- Supports the rear end of an electric actuator that raises a mower's deck.
- Datum: the flat top of a chassis rail, a 30 mm wide steel tube, directly under the actuator's rear pin.
- The pin lies 49 above the datum, across the rail.
- It sits in a clevis block whose flat underside is 11 below the pin and reaches 25 behind it. An M8 × 35 screw goes down through the block's 22 mm height, 17.5 behind the pin.
- The clevis must come off for an actuator change while the post stays.
- Load: 1,500 N at the pin, pushing rearward along the rail.
- Rain and vibration. Yearly need: 600.

The gap between rail and clevis is 49 − 11 = 38 mm, and that is the post's height. A sawn piece of S235 flat bar fills it, 25 across the rail and 20 along it, centred under the clevis screw and welded down.

The push bends it at its foot: 1,500 N × 49 mm = 73.5 N m. Over a section modulus of 25 × 20² / 6 = 1,667 mm³ that is 44 MPa, so solid bar needs no gusset.

The screw reaches 13 mm into the post. I tap M8 18 deep so that it never bottoms; the drill goes to 23 and leaves solid metal above the weld. Tipping about the clevis's rear edge, 7.5 behind the screw, loads the screw with 1,500 × 11 / 7.5 = 2.2 kN, which M8 carries easily.

The model, in FreeCAD:

```python
"""Actuator post. The origin lies on the rail's top under the clevis screw, 17.5 behind the pin; x runs across the rail."""

from math import radians, tan
import FreeCAD as App
import Part
from FreeCAD import Vector

PITCH = {3: 0.5, 4: 0.7, 5: 0.8, 6: 1, 8: 1.25, 10: 1.5, 12: 1.75, 14: 2}  # ISO metric coarse threads
RAIL_TOP = 378
ACTUATOR_Z = 427
CLEVIS_H = 22
POST_W, POST_T, POST_TAP = 25, 20, 18
POST_H = ACTUATOR_Z - CLEVIS_H / 2 - RAIL_TOP


def drill_depth(d, depth):
    return depth + 4 * PITCH[d]


def blind_thread(d, depth):
    """What drill and tap take out of a face at z = 0."""
    core, low = (d - PITCH[d]) / 2, drill_depth(d, depth)
    down = Vector(0, 0, -1)
    thread = Part.makeCylinder(d / 2, depth, Vector(0, 0, 0), down)
    drill = Part.makeCylinder(core, low - depth, Vector(0, 0, -depth), down)
    tip = Part.makeCone(core, 0, core * tan(radians(31)), Vector(0, 0, -low), down)
    return thread.multiFuse([drill, tip]).removeSplitter()


post = Part.makeBox(POST_W, POST_T, POST_H, Vector(-POST_W / 2, -POST_T / 2, 0))
post = post.cut(blind_thread(8, POST_TAP).translated(Vector(0, 0, POST_H)))

result = post
Part.show(result)
```
